Inside a sealed control cabinet, one flat carrier holds the switchgear, about 4 kg, so that it can be wired on the bench and put in as a unit. It goes in through an opening 606 mm wide and 560 mm high and is screwed to four M5 standoffs, 480 mm apart across and 500 mm up. Seen from the front and measured from its centre, it carries two top-hat rails with M4 screws 380 mm apart, centred at (-45, 150) and (20, -170) mm; a servo drive with M4 screws 176 mm apart, one above the other, centred at (185, 90); a circuit board on M3 standoffs 86 x 62 mm apart at (-60, -10); and an M5 earth stud at (200, -235). Devices must have a sound earth through it. We need 40 a year.

The panel is a carrier and an earth path at once, so its surface should conduct and still not rust. Galvanised sheet does both as it comes. Painted steel would have to be scraped bare at each earth point.

I cut it by laser at 510 x 540 mm. That passes the 606 x 560 mm opening with 10 mm to spare above and below, and leaves 15 to 20 mm outside the standoffs. It stays flat without bends: 4 kg on four screws asks little of 2 mm sheet.

An M4 thread cut in 2 mm would have fewer than three turns. So the rails' and the drive's screws go into pressed-in nuts in 5.4 mm holes, and the fitter needs no hand behind the panel. The board's standoffs are pressed into 4.2 mm holes and the earth stud into one of 5 mm. The holes for the panel's own screws are 6 mm, which gives M5 some play to find the standoffs. The corners have a 5 mm radius for the fitters' hands.

CAD program (CadQuery, mm):

```python
"""Mounting panel."""

import cadquery as cq

SIDES = (-1, 1)
CLINCH_HOLE = 5.4  # for M4 self-clinching nuts
PANEL = (510, 540, 2)
PANEL_STUDS = (480, 500)
EARTH_AT = (200, -235)
DIN_LENGTH, DIN_AT, DRIVE_AT, DRIVE_SCREWS = 400, [(-45, 150), (20, -170)], (185, 90), (0, 176)
BOARD_AT = (-60, -10)
BOARD_SCREWS = (86, 62)


def grid(size, x=0, y=0):
    return sorted({(x + i * size[0] / 2, y + j * size[1] / 2) for i in SIDES for j in SIDES})


PANEL_STUD_HOLES = grid(PANEL_STUDS)
PANEL_RAIL_HOLES = [p for centre in DIN_AT for p in grid((DIN_LENGTH - 20, 0), *centre)]
PANEL_DRIVE_HOLES = grid(DRIVE_SCREWS, *DRIVE_AT)

result = (
    cq.Workplane("XY")
    .box(*PANEL, centered=(True, True, False))
    .edges("|Z")
    .fillet(5)
    .faces(">Z")
    .workplane(origin=(0, 0, PANEL[2]))
    .pushPoints(PANEL_STUD_HOLES)
    .hole(6)
    .pushPoints(PANEL_RAIL_HOLES + PANEL_DRIVE_HOLES)
    .hole(CLINCH_HOLE)
    .pushPoints([EARTH_AT])
    .hole(5)
    .pushPoints(grid(BOARD_SCREWS, *BOARD_AT))
    .hole(4.2)
)
```
